After winding, each stator slot of a servo motor is still open towards the rotor. Something must close it, so that no wire can creep out or touch the tooth tips.

Dimensions are from the motor's axis:
- The slot begins at 35 mm, 6.45 mm wide, and widens by 10° a side. Its mouth to the rotor is 2.5 mm wide.
- A lining 0.25 mm thick covers both slot walls and ends at 35 mm.
- The iron is 90 mm long. The wires run straight for 3.5 mm beyond each end.
- The piece is pushed in lengthwise, behind the wires.
- 400 V switching supply, up to 155 °C.

Yearly need: 54,000.

A flat strip would cover the mouth but leave a path round its edges to the tooth tips. A U closes that path: its back lies across the mouth and its legs run 3.5 mm up inside the lining.

The section is constant, so it can be cut to length from formed profile and threaded in from the end. The material is PET film between aramid papers, for 155 °C and for sliding past wire. At 0.5 mm thick it is stiff enough to push.

The back is 5.95 mm wide and overlaps the 2.5 mm mouth by about 1.7 mm a side, so it cannot drop through. The legs lean out by the slot's own 10° and lie flat on the lining. Bends of 0.5 mm inside radius keep the laminate from cracking. At 96 mm it stands 3 mm out of the iron at each end, within the straight part of the wires.

CAD program (build123d, mm):

```python
"""Slot wedge."""

import math
from build123d import *

STACK_L = 90
SLOTS = 18
SLOT_FROM = 35
SLOT_TO = 49
TOOTH = 5.8
LINER_T, LINER_CUFF = 0.25, 3
WEDGE_T, WEDGE_LEG, WEDGE_BEND = 0.5, 3.5, 0.5  # a U whose legs lap the liner, which runs up to the tooth tips


def tan(angle):
    return math.tan(math.radians(angle))


def outline(points, plane=Plane.XY):
    """A closed sketch through (x, y) corners; a third number rounds that corner."""
    with BuildSketch(plane) as sketch:
        Polygon(*[p[:2] for p in points], align=None)
        for p in points:
            if len(p) == 3:
                fillet(sketch.vertices().sort_by_distance((p[0], p[1], 0))[0], p[2])
    return sketch.sketch


def slot_half_width(x, inset=0.0):
    """Half the width of a slot between two parallel teeth, x from the axis."""
    return x * tan(180 / SLOTS) - (TOOTH / 2 + inset) / math.cos(math.pi / SLOTS)


def wedge_lining(inset, end=SLOT_FROM + WEDGE_LEG):
    """The wedge's U from the tip of one leg to the other's, inset from its outside."""
    back, corner = SLOT_FROM + inset, WEDGE_BEND + WEDGE_T - inset
    tip, heel = (slot_half_width(x, LINER_T + inset) for x in (end, back))
    return [(end, tip), (back, heel, corner), (back, -heel, corner), (end, -tip)]


with BuildPart() as wedge:
    extrude(outline(wedge_lining(0)), STACK_L / 2 + LINER_CUFF, both=True)
    extrude(outline(wedge_lining(WEDGE_T, SLOT_TO)), STACK_L, both=True, mode=Mode.SUBTRACT)

result = wedge.part
```
